- Links shoulder and forearm of a toy robot's right arm, posed by hand.
- Datum: the shoulder's lift pin, arm hanging; x outward, y ahead, z up. Sizes in mm.
- Shoulder: a round knuckle of radius 4.7 with a slot 2.96 wide, floor at x = −2.2. The pivot is a 1.4 screw along y, which also clamps the joint. The arm must lift from −23° to 80° and stop there.
- Elbow: axis along x at z = −9.4. The forearm's barrel, radius 2.7, bears from x = 3.53 outward. The forearm's flat top, from x = 1.9 outward, passes under this part at 2.85 from the axis. The forearm bends ahead by 90° and must stop when straight.
- Elbow screw, put in from the inner side: head 2.7 across, underside at x = 1.2; shoulder 1.8 across, reaching x = 3.95. A rubber ring inside the barrel presses on this part.
- A fingertip 17.4 beyond the elbow takes 5 N from any side.
- 200,000 a year.

Both joints have to stop as well as turn, and the part's outline does this without extra pieces. The shoulder end is a flat tongue, 2.96 mm thick and of 4.6 mm radius. It is a sector, and its two corners land on the slot's floor at −23° and 80°.

The elbow end is a cheek from x = 0.5 to 3.5 mm, 5.6 mm wide. Its lower end is round in front, so the forearm can bend, and square behind, which stops it straight.

The screw's head sits in a 2.9 mm well, and a low rim round it adds depth. The hole is 1.94 mm, loose on the screw's shoulder, so the ring's squeeze sets the friction. At this hole 5 N gives 5 × 17.4 / 4.6 = 19 MPa. The tongue's root sees about 20 MPa. ABS yields near 40.

The part is moulded in ABS, parted through its middle, and a slide forms the elbow's bore.

The model, in CadQuery:

```python
"""Upper arm right."""

import math
import cadquery as cq


def polar(centre, length, degrees):
    return centre[0] + length * math.cos(math.radians(degrees)), centre[1] + length * math.sin(math.radians(degrees))


upper_length = 9.4
lift_range = (-23, 80)
small_clear = 1.5
small_well = 2.9
knuckle_r = 4.7
slot_floor = -2.2
tongue_t = 3
elbow_r, cheek, upper_out = 2.8, (0.5, 3.5), 5
elbow_boss = (4.6, 0.6)
elbow_seat = 1.2
step_d = 1.8


def at_elbow(x):
    return x, 0, -upper_length


def elbow_bores():
    """The screw's well and hole, from the inner side."""
    well = cq.Workplane("YZ", origin=at_elbow(-9)).circle(small_well / 2).extrude(elbow_seat + 9)
    hole = cq.Workplane("YZ", origin=at_elbow(0)).circle(step_d / 2 + 0.07).extrude(cheek[1] + 0.1)
    return well.union(hole)


tongue_r, hub_r = knuckle_r - 0.1, -slot_floor - 0.4
stop = math.degrees(math.acos((slot_floor + 0.03) / tongue_r))  # where the tongue's corners meet the slot's floor
low, high = polar((0, 0), tongue_r, -stop - lift_range[0]), polar((0, 0), tongue_r, stop - lift_range[1])
top, under = -knuckle_r - 0.5, -upper_length + elbow_r + 0.1
half_t = tongue_t / 2 - 0.02

# tongue
tongue = (
    cq.Workplane("XZ")
    .moveTo(*low)
    .threePointArc((tongue_r, 0), high)
    .lineTo(*polar((0, 0), hub_r - 0.1, 180 - lift_range[1]))
    .lineTo(*polar((0, 0), hub_r - 0.1, 180 - lift_range[0]))
    .close()
    .extrude(half_t, both=True)
)
hub = cq.Workplane("XZ").circle(hub_r).extrude(half_t, both=True)
neck = (
    cq.Workplane("XZ")
    .polyline([(cheek[0] + 0.2, -3), (cheek[0] + 0.2, top - 0.5), (upper_out - 0.5, top - 0.5), (upper_out - 1.4, -2.6)])
    .close()
    .extrude(half_t, both=True)
)
pivot = cq.Workplane("XZ").circle(small_clear / 2).extrude(tongue_t, both=True)
tongue = tongue.union(hub).union(neck).cut(pivot)

# arm and elbow cheek
limb = (
    cq.Workplane("XZ")
    .polyline([
        (cheek[0], top),
        (cheek[0], -upper_length - 3),
        (cheek[1], -upper_length - 3),
        (cheek[1], under),
        (upper_out + 1, under),
        (upper_out - 0.2, -3.4),
        (upper_out - 1.2, -3.2),
        (2, -4.6),
    ])
    .close()
    .extrude(elbow_r, both=True)
    .edges()
    .filter(lambda e: abs(e.Center().y) > elbow_r - 0.1 and not cheek[0] + 0.1 < e.Center().x < upper_out + 0.2)
    .fillet(0.9)
)

# round in front for the bend, square behind to stop it straight
side_view = (
    cq.Workplane("YZ")
    .moveTo(-elbow_r, 0)
    .lineTo(-elbow_r, -upper_length - elbow_r)
    .lineTo(0, -upper_length - elbow_r)
    .tangentArcPoint((elbow_r, -upper_length), relative=False)
    .lineTo(elbow_r, 0)
    .close()
    .extrude(8)
)

# rim round the screw's head
rim = cq.Workplane(
    obj=cq.Solid.makeCone(
        elbow_boss[0] / 2 - 0.3,
        elbow_boss[0] / 2 + 0.1,
        elbow_boss[1] + 0.4,
        pnt=cq.Vector(*at_elbow(cheek[0] - elbow_boss[1])),
        dir=cq.Vector(1, 0, 0),
    )
)

result = tongue.union(limb.intersect(side_view)).union(rim).cut(elbow_bores())
```
